This is the core of a waterproof (IP66) hobby servo, 50,000 a year: its outer walls span z 5.2 to 26 between two sealed covers and pass a 41 × 20.5 mm opening (datum: centre of the servo's underside, x toward the output). On x −9.75 hangs a 17 × 18 mm motor, front face at z 24.6, its 3.54 mm pinion reaching z 28.8; above it a fixed 2 mm pin starts at z 30.2, inside a turning cup of 8.5 mm bore whose pinion rests at z 32.6. On x −0.75 a 15.66 mm wheel turns from z 26.75 over a 4 mm bush (z 25.1 to 26.7) and meshes with the motor pinion; on x 10 an 11 mm square sensor hangs from z 24.6, its 3 mm shaft rising through a bearing of 6 mm bore (z 28.1 to 30.6) that brings 197 N, and four 1.8 mm screws pass on 35 × 14.8 mm. Below the sensor a control board, 17 mm wide and 1 mm thick, lies on the lower cover's posts at z 12 and must be kept down on them.

One piece has to place three gear axes, the motor and the sensor, so I mould it in PA6-GF30, which is stiff and needs no machining of the seats. Walls are 1.36 mm, thinner at the lower seal, with 0.5° draft.

A deck at z 24.6 to 27.1 carries the gears, the motor and the sensor. A hood over the motor pinion, 7.8 mm outside, clears the turning cup by 0.35 mm. It is open toward the wheel and carries the fixed pin in a 2.4 mm deep seat. Its inside narrows at 3°, so that the core pin closes well against the other mould half.

A well 16 mm across centres the wheel while its pin goes in. The bearing stands on a hollow 5.98 mm post with a flat that lets the wheel past by 0.22 mm. Low ribs buttress the post: 197 N at 2.25 mm above the deck is 443 N mm, which gives about 16 MPa at its foot, 6.8 mm across (about 27 mm³ with the bore and the flat taken off).

Lugs beyond the top seal locate the upper cover. A cross wall curves round the motor.

The part in build123d (millimetres):

```python
"""Middle case."""

import math
from collections import namedtuple
from build123d import *

CASE_L, CASE_W, CASE_R = 40.6, 20.4, 1.5
WAIST_R, Z_FLARE = 2.3, 7.4  # the middle case's corners are rounder, and flare out to the lower seam
WALL, INSIDE_R = 1.3, 0.4
DRAFT, SHUT_OFF = 0.5, 3
Z_LOW_SEAM = 5.2
Z_TOP_SEAM = 26.0
SEAM_CHAMFER = 0.2
SPIGOT_L, SPIGOT_W, SPIGOT_R, SPIGOT_H, SPIGOT_PLAY = 37.8, 17.6, 1.0, 1.1, 0.04
SEAL_CORD, SEAL_GAP, REBATE_H, SEAL_LEAD = 0.9, 0.64, 1.25, 0.2
LUG_H = 1.0
Lugs = namedtuple("Lugs", "length thickness along across")
DECK_LUGS = Lugs(3.5, 1.2, (-13.5, 13.5), 3.2)
LEAD_IN = 0.3
Z_DECK = Z_TOP_SEAM + SPIGOT_H
Gear = namedtuple("Gear", "module teeth angle shift backlash")
MOTOR_PINION, WHEEL_1 = Gear(0.3, 9, 20, 0.4, 0.0), Gear(0.3, 51, 20, -0.4, 0.06)
PINION_1, WHEEL_2 = Gear(0.3, 11, 20, 0.35, 0.02), Gear(0.3, 49, 20, -0.35, 0.04)
PINION_2, WHEEL_3 = Gear(0.4, 10, 25, 0.1, 0.04), Gear(0.4, 35, 25, -0.1, 0.0)
PINION_3, OUTPUT_WHEEL = Gear(0.5, 10, 25, 0.25, 0.02), Gear(0.5, 33, 25, -0.25, 0.0)
STAGES = [(MOTOR_PINION, WHEEL_1), (PINION_1, WHEEL_2), (PINION_2, WHEEL_3), (PINION_3, OUTPUT_WHEEL)]
CENTRES = [wheel.module * (pinion.teeth + wheel.teeth) / 2 for pinion, wheel in STAGES]
X_OUT = 10.0
X_MID = X_OUT - CENTRES[3]
X_FAR = X_MID - CENTRES[2]
X_MOTOR = X_MID - CENTRES[0]
Z_WHEEL_1 = 26.75
Z_WHEEL_2 = 28.0
END_PLAY = 0.05
MID_PLAY = 0.25
PINION_1_L = 2.8
PINION_3_L = 7.05
CUP_H = 6.15
CUP_TOP = 1.5
Z_PINION_2 = Z_WHEEL_2 + CUP_H - CUP_TOP
EDGE = 0.1
FAR_PIN_L = 8.0
PIN_RELIEF = 0.2
FAR_PIN_SEAT = 1.98
BUSH_D = 4.0
BUSH_L = 1.6
BUSH_GRIP = 0.04
BUSH_PROUD = 0.1
Z_LOW_BUSH = Z_WHEEL_1 - END_PLAY - BUSH_L
Z_TOP_BUSH = Z_LOW_BUSH + BUSH_L + PINION_1_L + PINION_3_L + MID_PLAY
Z_FAR_PIN = Z_TOP_BUSH + BUSH_L - PIN_RELIEF - FAR_PIN_L
Bearing = namedtuple("Bearing", "bore outside width ring")
BEARING = Bearing(6, 10, 2.5, 0.55)  # MR106 above and below, static rating 218 N
Z_LOW_BEARING = 28.1
RIB_T = 1.1
MOTOR_D = 17.0
PILOT_D, PILOT_H, PILOT_PLAY = 5.0, 1.2, 0.05  # front boss of motor and potentiometer
Z_SEAT = 24.6  # underside of the deck
DECK_T, DECK_FRAME, SEAT_D = 1.5, 1.1, 8.4
HOOD_D, HOOD_BORE, HOOD_CUT, Z_HOOD_ROOF, Z_HOOD = 7.8, 4.9, 0.9, 29.2, 30.4
WELL_D, Z_WELL = 16.0, Z_LOW_BUSH + BUSH_L - BUSH_PROUD  # gear 1 lies in a well, which centres it for its pin
POST_D, POST_SHOULDER_D, POST_BORE, BUTTRESS_L, Z_BUTTRESS = 5.98, 6.8, 3.2, 7.5, 27.7
GATE_X, GATE_Y, GATE_D, GATE_H = 7.2, 5.6, 2.5, 0.2  # the dimple where the deck is gated
Z_CRADLE, CRADLE_X, CRADLE_PLAY = 11.5, 5.4, 0.05
POT_W = 11.0
POT_H = 5.0
POT_PLAY = 0.05
POT_WALL_H = 3.0
Z_POT = Z_SEAT - POT_H
POT_SCREW_X = 2.65
POT_SCREW_L = 5.0
POT_BOSS_D = 4.2
POT_NIP = 0.1  # the boss stops short, so the screw's washer bears on the potentiometer
SCREW_PITCH_X, SCREW_PITCH_Y = 35.0, 14.8
SCREW_PILOT_D = 1.5
SCREW_CLEAR_D = 2.0
SCREW_BOSS_D = 4.2
SCREW_PLACES = [(i * SCREW_PITCH_X / 2, j * SCREW_PITCH_Y / 2) for i in (-1, 1) for j in (-1, 1)]
BOARD_T = 1.0
Z_BOARD = 12.0
BOARD_GRIP_X = (2.5, 12.2)
BOARD_GRIP_Y = 7.6
BOARD_PLAY = 0.2


def cone(d, angle=118):
    """Length of a drill's point."""
    return d / 2 / math.tan(math.radians(angle / 2))


def disc(d, z0, z1, x=0.0, y=0.0, taper=0.0, mode=Mode.ADD):
    """A round boss or hole, d across at z0, that narrows by its taper toward z1."""
    with BuildSketch(Plane.XY.offset(z0)) as section:
        with Locations((x, y)):
            Circle(d / 2)
    extrude(section.sketch, z1 - z0, taper=taper, mode=mode)


def turned(profile, x=0.0, y=0.0, mode=Mode.ADD):
    """Revolves a profile of (diameter, z) about an upright axis."""
    with BuildSketch(Plane(origin=(x, y, 0), x_dir=(1, 0, 0), z_dir=(0, -1, 0))) as section:
        with BuildLine():
            Polyline([(d / 2, z) for d, z in profile], close=True)
        make_face()
    revolve(section.sketch, Axis((x, y, 0), (0, 0, 1)), mode=mode)


def seat(d, mouth, floor, x=0.0, y=0.0, lead=LEAD_IN):
    """A blind round seat with a lead-in at its mouth."""
    way = math.copysign(lead, floor - mouth)
    turned([(0, mouth), (d + 2 * lead, mouth), (d, mouth + way), (d, floor), (0, floor)], x, y, Mode.SUBTRACT)


def spigot_face(z, grow=0.0):
    with BuildSketch(Plane.XY.offset(z)) as section:
        RectangleRounded(SPIGOT_L + 2 * grow, SPIGOT_W + 2 * grow, SPIGOT_R + grow)
    return section.sketch


def rebate(z):
    """The O-ring's room above a seam, with a lead-in."""
    with BuildPart(mode=Mode.PRIVATE) as room:
        extrude(spigot_face(z, SEAL_GAP), REBATE_H)
        fillet(room.edges().group_by(Axis.Z)[-1], SEAL_CORD / 2)
        extrude(spigot_face(z, SEAL_GAP + SEAL_LEAD), SEAL_LEAD, taper=45)
        extrude(spigot_face(z), REBATE_H, mode=Mode.SUBTRACT)
    add(room.part, mode=Mode.SUBTRACT)


def lugs(z, size):
    """Two lugs on each side of a spigot's top, with a lead-in."""
    with BuildPart(mode=Mode.PRIVATE) as part:
        with BuildSketch(Plane.XY.offset(z - EDGE)):
            with Locations(*[(x, 0) for x in size.along]), GridLocations(0, SPIGOT_W - size.thickness, 1, 2):
                Rectangle(size.length, size.thickness)
            with GridLocations(SPIGOT_L - size.thickness, 2 * size.across, 2, 2):
                Rectangle(size.thickness, size.length)
        extrude(amount=EDGE + LUG_H)
        chamfer(part.edges().group_by(Axis.Z)[-1], LEAD_IN)
    add(part.part)


def at_height(shapes, z):
    return shapes.filter_by(lambda s: abs(s.bounding_box().min.Z - z) < 1e-4 and abs(s.bounding_box().max.Z - z) < 1e-4)


z_pocket = Z_DECK - DECK_T
z_pilot = Z_SEAT + PILOT_H + EDGE
z_post = Z_LOW_BEARING + BEARING.width - EDGE
z_thrust = Z_PINION_2 - END_PLAY
with BuildPart() as case:
    for z, radius in ((Z_LOW_SEAM, CASE_R), (Z_FLARE, WAIST_R)):
        lean = (z - Z_LOW_SEAM) * math.tan(math.radians(DRAFT))
        with BuildSketch(Plane.XY.offset(z)):
            RectangleRounded(CASE_L - 2 * lean, CASE_W - 2 * lean, radius)
    loft(ruled=True)
    extrude(case.faces().sort_by(Axis.Z)[-1], Z_TOP_SEAM - Z_FLARE, taper=DRAFT)
    chamfer(at_height(case.edges(), Z_TOP_SEAM), SEAM_CHAMFER)

    # The deck is the top cover's spigot
    extrude(spigot_face(Z_TOP_SEAM), SPIGOT_H)
    chamfer(at_height(case.edges(), Z_DECK), EDGE)
    lugs(Z_DECK, DECK_LUGS)

    # Bay, seal rebate and the coring under the deck
    extrude(spigot_face(Z_LOW_SEAM, SPIGOT_PLAY), Z_SEAT - Z_LOW_SEAM, taper=DRAFT, mode=Mode.SUBTRACT)
    fillet(at_height(case.edges(), Z_SEAT), INSIDE_R)
    rebate(Z_LOW_SEAM)
    with BuildSketch(Plane.XY.offset(Z_SEAT)):
        RectangleRounded(SPIGOT_L - 2 * DECK_FRAME, SPIGOT_W - 2 * DECK_FRAME, SPIGOT_R)
        with Locations((X_MOTOR, 0)):
            Circle(SEAT_D / 2, mode=Mode.SUBTRACT)
            Rectangle(RIB_T, CASE_W, mode=Mode.SUBTRACT)
        with Locations((X_MOTOR + CRADLE_X, 0)):
            Rectangle(CASE_L, CASE_W, align=(Align.MIN, Align.CENTER), mode=Mode.SUBTRACT)
        Rectangle(CASE_L, RIB_T, mode=Mode.SUBTRACT)
        with Locations(*SCREW_PLACES):
            Circle(SCREW_BOSS_D / 2, mode=Mode.SUBTRACT)
    extrude(amount=z_pocket - Z_SEAT, mode=Mode.SUBTRACT)

    # Motor cradle
    with BuildSketch(Plane(origin=(X_MOTOR, 0, Z_SEAT))):
        Circle(MOTOR_D / 2 + CRADLE_PLAY + RIB_T)
        with Locations((CRADLE_X, 0)):
            Rectangle(CASE_L, CASE_L, align=(Align.MAX, Align.CENTER), mode=Mode.SUBTRACT)
            Rectangle(RIB_T, CASE_W - WALL, align=(Align.MIN, Align.CENTER))
        Circle(MOTOR_D / 2 + CRADLE_PLAY, mode=Mode.SUBTRACT)
    extrude(amount=Z_CRADLE - Z_SEAT, taper=DRAFT)

    # Keyed pocket and screw boss for the potentiometer, and ribs that keep the board on its posts
    with BuildSketch(Plane(origin=(X_OUT, 0, Z_SEAT))):
        with GridLocations(0, POT_W + 2 * POT_PLAY + RIB_T, 1, 2):
            Rectangle(POT_W / 3, RIB_T)
    extrude(amount=-POT_WALL_H, taper=DRAFT)
    with BuildSketch(Plane.XY.offset(Z_SEAT)):
        with Locations((POT_SCREW_X, 0)):
            Circle(POT_BOSS_D / 2)
            Rectangle(POT_SCREW_X - X_MID, RIB_T, align=(Align.MAX, Align.CENTER))
        with Locations((X_OUT, 0)):
            Rectangle(POT_W + 2 * POT_PLAY, POT_W, mode=Mode.SUBTRACT)
    extrude(amount=POT_NIP - POT_H, taper=DRAFT)
    seat(SCREW_PILOT_D, Z_POT + POT_NIP, Z_POT + POT_SCREW_L + 0.6, POT_SCREW_X)
    with BuildSketch(Plane.XY.offset(Z_SEAT)):
        with Locations(*[(x, side * (BOARD_GRIP_Y + RIB_T - EDGE)) for x in BOARD_GRIP_X for side in (1, -1)]):
            Rectangle(RIB_T, 2 * RIB_T)
    extrude(amount=Z_BOARD + BOARD_T + BOARD_PLAY - Z_SEAT, taper=DRAFT)

    # Gear 1's well, and the gate's dimple
    disc(WELL_D, Z_WELL, Z_DECK, X_MID, mode=Mode.SUBTRACT)
    turned([(0, Z_DECK), (GATE_D, Z_DECK), (GATE_D, Z_DECK - GATE_H), (0, Z_DECK - GATE_H - cone(GATE_D))], GATE_X, GATE_Y, Mode.SUBTRACT)

    # Hood over the motor pinion: open toward gear 1, it carries the far pin
    with BuildSketch(Plane(origin=(X_MOTOR, 0, Z_DECK))):
        Circle(HOOD_D / 2)
        with Locations((HOOD_CUT, 0)):
            Rectangle(HOOD_D, HOOD_D, align=(Align.MIN, Align.CENTER), mode=Mode.SUBTRACT)
    extrude(amount=Z_HOOD - Z_DECK, taper=DRAFT)
    disc(HOOD_BORE, z_pilot, z_thrust, X_MOTOR, taper=SHUT_OFF)
    disc(HOOD_BORE, z_pilot, Z_HOOD_ROOF, X_MOTOR, taper=SHUT_OFF, mode=Mode.SUBTRACT)
    seat(FAR_PIN_SEAT, z_thrust, Z_FAR_PIN, X_FAR)

    # Hollow post for the lower bearing, with a flat that lets gear 1 past, and buttressed away from it
    turned([(0, Z_DECK), (POST_SHOULDER_D, Z_DECK), (POST_SHOULDER_D, Z_LOW_BEARING), (POST_D, Z_LOW_BEARING), (POST_D, z_post - LEAD_IN), (POST_D - 2 * LEAD_IN, z_post), (0, z_post)], X_OUT)
    with Locations((X_MID + WELL_D / 2 + END_PLAY, 0, Z_DECK)):
        Box(POST_D, POST_SHOULDER_D, z_post - Z_DECK, align=(Align.MAX, Align.CENTER, Align.MIN), mode=Mode.SUBTRACT)
    with BuildSketch(Plane(origin=(X_OUT, 0, Z_DECK))):
        Rectangle(RIB_T, 2 * BUTTRESS_L)
        Rectangle(BUTTRESS_L, RIB_T, align=(Align.MIN, Align.CENTER))
    extrude(amount=Z_BUTTRESS - Z_DECK, taper=DRAFT)
    disc(POST_BORE + EDGE, Z_SEAT, z_post, X_OUT, taper=DRAFT, mode=Mode.SUBTRACT)

    # Seats and screw holes
    for x in (X_MOTOR, X_OUT):
        seat(PILOT_D + PILOT_PLAY, Z_SEAT, z_pilot, x)
    seat(BUSH_D - BUSH_GRIP, Z_WELL, Z_LOW_BUSH, X_MID)
    for x, y in SCREW_PLACES:
        mouth = SCREW_CLEAR_D + 2 * SEAL_LEAD
        turned([(0, Z_SEAT - INSIDE_R), (mouth, Z_SEAT - INSIDE_R), (mouth, Z_SEAT), (SCREW_CLEAR_D, Z_SEAT + SEAL_LEAD), (SCREW_CLEAR_D, Z_DECK), (0, Z_DECK)], x, y, Mode.SUBTRACT)

result = case.part
```
